- Job: insulates the steel deck round a cooled sample tray, so that less moisture condenses on it, and gives a drip pan a soft seat.
- Datum: the deck's left front corner; x right, y to the rear.
- Deck: 224 wide between two walls, 343 long, flat.
- Cooled tray: covers x 22 to 208, y 33 to 285. Its underside is 5.5 above the deck, and it must not be pushed aside.
- Tube grommet: flange 19.4 across at (43, 305), 2 high; it must stay accessible.
- Drip pan: 110 x 29, standing on the lining behind the tray.
- At the two front corners, bends of the wall lips reach over the deck, from 11 above it.
- Condensate, spilt sample and wiping; about 5 to 30 °C.
- Quantity: 150 a year.

This is a flat mat with two openings, so a steel-rule die cuts outline and openings in one stroke from foam sheet. The grade must be closed-cell, or it would soak up condensate.

The foam is 10 thick, the most that passes under the bends at the front corners with a millimetre to spare. It also rises 4.5 mm past the tray's underside and so shields the tray's edge from room air.

The mat fills the deck, 224 x 343. The tray's opening is 187 x 253, half a millimetre clear all round, so the foam doesn't push on the tray. A 20 mm square leaves the grommet free. Between the two openings 9.5 mm of foam remains, enough to handle the mat in one piece.

Its narrowest side, at the right, is 15.5 wide. The mat is bonded down, since it would otherwise lift there when wiped.

CAD program (CadQuery, mm):

```python
"""Floor lining. It is drawn where it lies in the sampler: the deck's left front corner, the brief's datum, is at (78, 7, 110)."""

import cadquery as cq

T2 = 2
PANE_T = 4
WALL_X = (76, 304)
BACK_Y = 351
DECK_Z = 110
LINING_T = 10
WASTE_XY = (121, 312)  # the wash and waste tubes pass the deck here, through the grommet
TRAY_COOLER = (193, 165)
COLD_TRAY = ((-93, 93), (-125, 127))

BETWEEN_WALLS = (WALL_X[0] + T2, WALL_X[1] - T2)
DECK_Y = (PANE_T + 3, BACK_Y - 1)

x, y = TRAY_COOLER
(tray_left, tray_right), (tray_front, tray_back) = COLD_TRAY

result = (
    cq.Workplane("XY", origin=(0, 0, DECK_Z))
    .moveTo(BETWEEN_WALLS[0], DECK_Y[0])
    .rect(BETWEEN_WALLS[1] - BETWEEN_WALLS[0], DECK_Y[1] - DECK_Y[0], centered=False)
    .moveTo(x + tray_left - 0.5, y + tray_front - 0.5)
    .rect(tray_right - tray_left + 1, tray_back - tray_front + 1, centered=False)
    .moveTo(*WASTE_XY)
    .rect(20, 20)
    .extrude(LINING_T)
)
```
